The fixed core of a spraying drone's rotor motor: it holds the windings and both shaft bearings, and bolts to the arm. 8,000 a year.

Heights are from its foot face, on the shaft's axis.
- Arm: four M6 screws from below on a 60 mm circle, at 65°, 115°, 245° and 295°. They reach 12 mm up. The arm's end, hollow and open on top, bears on the foot face. It is up to 87 mm wide and runs on past the disc at 0° and 180°.
- Bearings: two 6002 (15 × 32 × 9 mm), at 7 to 16 and 35 to 44 mm. A spacer 18 mm across runs between them.
- Stator: 72 mm bore, core from 9 to 42 mm, bonded on. Its windings hang down to 5.5 mm. Its leads pass down at 180°, 24 mm wide, 42 to 59 mm out.
- Turning magnet ring: 108 to 114 mm across, from 7 mm up. The turning bell starts at 45 mm; its air holes lie 24 to 40 mm from the axis.

Thrust 230 N upward, torque 19 N m at peak. A fan above draws air up through the windings. Wet and dusty.

Two concentric tubes on a disc do the job, and the part must also carry off heat, so I die-cast it in A380 and turn only what has to run true.

The inner tube holds the bearings, bored to 31.98 mm for a press fit, one from each end against a shoulder. The outer ring is turned to 71.96 mm with a ledge at 9 mm for the core. It supports 21 mm of the stator's length. The bond then sees 19,000 / 36 / (π × 72 × 21) = 0.11 MPa, which is very little.

The disc is 2.5 mm thick and 112 mm across, so it lies 3 mm under the windings and clear of the ring. Thirteen 11 mm holes lie under the windings for the fan's air, but only the four at 75° and 100° to each side reach past the arm, and about three quarters of each is open: some 290 mm² together. The other nine lie over the arm's end. Most air comes in over the rim, where the gap below the ring gives π × 112 × 4.5 = 1,580 mm². A notch in the rim passes the leads. Four bosses, 14 mm high, take the M6 threads between the two tubes. The torque puts 19 / (4 × 0.03) = 158 N on each screw.

Without a drain, water that falls through the bell's air holes would stand in the room between the tubes, 27 mm deep or more, inside the stator's seat. So the disc has two drain holes there, 5 mm at their narrowest, 26 mm from the axis at 0° and 180°. They open into the arm's hollow end, as the nine air holes over it do, so I ask its designer for 5 mm drains wherever water can stand in it.

The model, in CadQuery:

```python
"""Stator carrier."""

import math
import cadquery as cq

FOOT_BOLTS = [(30 * math.cos(math.radians(a)), 30 * math.sin(math.radians(a))) for a in (65, 115, 245, 295)]
STATOR_BORE = 72
STATOR_Z = 9
BEARING_D = 32
BEARING_W = 9
BEARING_Z = (7, 35)
BEARING_SEAT = BEARING_D - 0.02  # 32 N7, a press fit in aluminium


def turned(profile):
    """A profile of (radius, z) corners revolved about the Z axis."""
    return cq.Workplane("XZ").polyline(profile).close().revolve(360, (0, 0, 0), (0, 1, 0))


def boss(spots, d, z0, z1, draft=0):
    """Round bosses of diameter d at z0, narrowing toward z1."""
    return cq.Workplane("XY", origin=(0, 0, z0)).pushPoints(spots).circle(d / 2).extrude(z1 - z0, taper=draft)


CARRIER_TOP, CARRIER_FLOOR, CARRIER_SEAT_TOP, CARRIER_BOSS, CAST_STOCK = BEARING_Z[1] + BEARING_W, 2.5, 30, 14, 0.5


def carrier_casting():
    seat, bore, low, high = STATOR_BORE / 2, BEARING_D / 2, BEARING_Z[0] + BEARING_W, BEARING_Z[1]
    profile = [(bore - 0.2, -CAST_STOCK), (56, -CAST_STOCK), (55.8, CARRIER_FLOOR), (38.6, CARRIER_FLOOR), (38.3, STATOR_Z + CAST_STOCK), (seat + 0.8, STATOR_Z + CAST_STOCK),
               (seat + 0.3, CARRIER_SEAT_TOP), (34, CARRIER_SEAT_TOP), (33, CARRIER_FLOOR), (19.8, CARRIER_FLOOR), (18.5, CARRIER_TOP), (bore - 0.3, CARRIER_TOP),
               (bore - 0.8, high + CAST_STOCK), (14.5, high + CAST_STOCK), (14, 25), (14.5, low - CAST_STOCK), (bore - 0.9, low - CAST_STOCK)]
    # the feet of the tubes, where they meet the floor
    casting = (
        turned(profile)
        .edges("%CIRCLE")
        .filter(lambda e: abs(e.Center().z - CARRIER_FLOOR) < 0.01 and e.radius() < 50)
        .fillet(1)
    )
    air = (
        cq.Workplane("XY", origin=(0, 0, -CAST_STOCK))
        .polarArray(47, -150, 300, 13)
        .circle(11 / 2)
        .extrude(CARRIER_FLOOR + CAST_STOCK, taper=5)
    )
    lead_notch = (
        cq.Workplane(cq.Plane(origin=(-51.5, 0, CARRIER_FLOOR), xDir=(1, 0, 0), normal=(0, 0, -1)))
        .placeSketch(cq.Sketch().rect(21, 26).vertices().fillet(2))
        .extrude(CARRIER_FLOOR + CAST_STOCK, taper=5)
    )
    return (
        casting
        .union(boss(FOOT_BOLTS, 11.6, 1, CARRIER_BOSS, 2))
        .cut(boss(FOOT_BOLTS, 4.5, -CAST_STOCK, CARRIER_BOSS, 2.5))
        .cut(air)  # part of the cooling air comes in here
        .cut(boss([(-26, 0), (26, 0)], 5.5, -CAST_STOCK, CARRIER_FLOOR, 5))  # drains for the room between the tubes
        .cut(lead_notch)
    )


seat, bore, low, high = STATOR_BORE / 2 - 0.02, BEARING_SEAT / 2, BEARING_Z[0] + BEARING_W, BEARING_Z[1]
stator_seat = (
    cq.Workplane("XZ")
    .moveTo(seat + 0.4, STATOR_Z)
    .lineTo(40, STATOR_Z)
    .lineTo(40, CARRIER_SEAT_TOP)
    .lineTo(seat - 0.5, CARRIER_SEAT_TOP)
    .lineTo(seat, CARRIER_SEAT_TOP - 0.5)
    .lineTo(seat, STATOR_Z + 0.4)
    .tangentArcPoint((seat + 0.4, STATOR_Z), relative=False)
    .close()
    .revolve(360, (0, 0, 0), (0, 1, 0))
)
carrier = (
    carrier_casting()
    .cut(turned([(0, -2), (60, -2), (60, 0), (bore + 0.5, 0), (bore, 0.5), (bore, low), (0, low)]))  # 6002 bearing, 32 N7
    .cut(turned([(0, high), (bore, high), (bore, CARRIER_TOP - 0.5), (bore + 0.5, CARRIER_TOP), (0, CARRIER_TOP)]))
    .cut(stator_seat)
    .cut(boss(FOOT_BOLTS, 6, 0, CARRIER_BOSS))
)

result = carrier
```
